Each of the two square tubes in the ride's back needs bracing at its foot. A tube is 60 × 60 × 3 mm steel and stands upright on a 12 mm steel plate. The rider's cockpit hangs in front of it. With a person on the footrest, 1,300 N acts 770 mm ahead of the tubes, so each foot sees about 500 N·m trying to tip it forward.

Take the corner between the tube's rear face and the plate's top as datum. The plate runs 120 mm rearward from there. A 16 mm stud leaves the tube's rear face with its centre 178 mm up, and must stay clear. Indoor use. 100 pieces a year.

Without bracing, the 500 N·m would act on a foot only 60 mm long, as a couple of 8.3 kN. A triangular web behind the tube, reaching 110 mm back, makes the foot 170 mm long and cuts that to about 2.9 kN.

It's laser cut from 8 mm S235, which welds to both neighbours. It stands 150 mm high, 20 mm below the stud's edge, and ends 10 mm short of the plate's edge to leave room for the weld.

The two tips are cut blunt, 15 mm wide, so that they don't burn away in welding. The inner corner is cut off by 10 mm to clear the weld between tube and plate.

The part in FreeCAD (millimetres):

```python
"""Spine gusset, drawn lying flat: from the datum corner x runs rearward and y up; z is its thickness."""

import FreeCAD as App
import Part
from FreeCAD import Vector

corners = [(10, 0), (110, 0), (110, 15), (15, 150), (0, 150), (0, 10)]
thickness = 8

outline = Part.makePolygon([Vector(x, y, 0) for x, y in [*corners, corners[0]]])
result = Part.Face(outline).extrude(Vector(0, 0, thickness))
Part.show(result)
```
